- This part carries 1,200 A at 15 to 30 kHz and 6 l/min of coolant from a terminal flange to three heating loops. A second one takes both back.
- Datum: the flange's contact face for length, and the mid-plane between the two poles for offset.
- Flange end: centred 6 mm from the contact face and 12 mm off the mid-plane, in a socket tilted 8 degrees towards the mid-plane.
- Along the loops it runs parallel to the mid-plane, with its inner face 0.75 mm from it.
- Loops: 8 mm tubes with a 6 mm bore, at 217.5, 243.5 and 269.5 mm. They slope down at 25 degrees to vertical mitred ends, 10.75 mm off the mid-plane.
- The far end, at 276 mm, is closed by a plug 3 mm long. Socket and plug are cut to suit this part.
- A 133 mm pipe passes above, its axis 76.4 mm over this part's middle; 2.8 mm of insulation must fit between.
- Test pressure 6 bar. The pair carries the coil's 7 N. Joints are torch-brazed.
- 400 a year.

Square copper tube does three jobs here: a flat inner face for the current, a flat outer wall for the loops, and a bore that feeds them. I choose 11 mm with a 1.5 mm wall, in deoxidised copper for the torch. At 6 bar the full wall sees 0.6 × 8² / (2 × 1.5²) = 8.5 MPa. With its insulation the tube stays 1.6 mm clear of the pipe.

One bend of 8 degrees brings it in from the flange. Its radius is 33 mm, three times the depth, and it ends about 168 mm before the first loop.

After bending, three oval seats are milled 1 mm into the outer wall. They are 8.2 mm wide, and 9.4 mm high to take the slanting tube. The 0.5 mm floor stops the loop's end, which is brazed to it and backs it against the pressure; a 6 mm hole passes the coolant.

The seats are centred on the wall, so the same piece turned over serves the other pole.

CAD program (CadQuery, mm):

```python
"""Lead. Conductor and coolant manifold; turned over, it serves the other side.

x runs from the flange's contact face. y = 0 is the middle of the straight tube,
6.25 mm off the mid-plane between the poles; +y points away from that plane.
"""

from math import cos, radians, sin, tan
import cadquery as cq

TUBE_D = 8
TUBE_WALL = 1  # 1.75 skin depths at 15 kHz
LOOPS = 3
LOOP_PITCH = 26
TIP_TO_LOOP = 6.5
REACH = 276  # contact face to the tips of the leads
LEAD = 11
LEAD_WALL = 1.5
LEAD_R = 0.8
SLIT = 1.5
SPREAD = 8  # degrees, each lead out to its flange half
KNEE_R = 3 * LEAD
SEAT_H, SEAT_DEPTH = 9.4, 1  # the mitred end of a loop bears on the floor of this oval seat
FLANGE_T = 9
PORT_Y = 12  # mid-plane to the middle of the flange end
SOCKET_DEPTH = 3
BRAZE_GAP = 0.1  # a side
TUBE_BORE = TUBE_D - 2 * TUBE_WALL
LOOP_XS = [REACH - TIP_TO_LOOP - i * LOOP_PITCH for i in range(LOOPS)]
LEAD_Y = (SLIT + LEAD) / 2
LEAD_BORE = LEAD - 2 * LEAD_WALL
SEAT_W = TUBE_D + 2 * BRAZE_GAP
SOCKET_X = FLANGE_T - SOCKET_DEPTH
SPREAD_L = (PORT_Y - LEAD_Y) / sin(radians(SPREAD))
KNEE_X = SOCKET_X + SPREAD_L * cos(radians(SPREAD))
KNEE_L = KNEE_R * tan(radians(SPREAD / 2))  # knee to either end of its arc

path = (
    cq.Workplane("XY")
    .moveTo(REACH, 0)
    .lineTo(KNEE_X + KNEE_L, 0)
    .tangentArcPoint(
        (KNEE_X - KNEE_L * cos(radians(SPREAD)), KNEE_L * sin(radians(SPREAD))),
        relative=False,
    )
    .lineTo(SOCKET_X, PORT_Y - LEAD_Y)
)
section = (
    cq.Sketch()
    .rect(LEAD, LEAD)
    .vertices()
    .fillet(LEAD_R)
    .reset()
    .rect(LEAD_BORE, LEAD_BORE, mode="s")
)
lead = cq.Workplane("YZ", origin=(REACH, 0, 0)).placeSketch(section).sweep(path)

outer_wall = cq.Workplane("XZ", origin=(0, LEAD / 2, 0))
seats = [(x, 0) for x in LOOP_XS]
lead = lead.cut(
    outer_wall.pushPoints(seats).slot2D(SEAT_H, SEAT_W, 90).extrude(SEAT_DEPTH)
)
lead = lead.cut(
    cq.Workplane("XZ", origin=(0, LEAD / 2, 0))
    .pushPoints(seats)
    .circle(TUBE_BORE / 2)
    .extrude(LEAD / 2)
)

result = lead
```
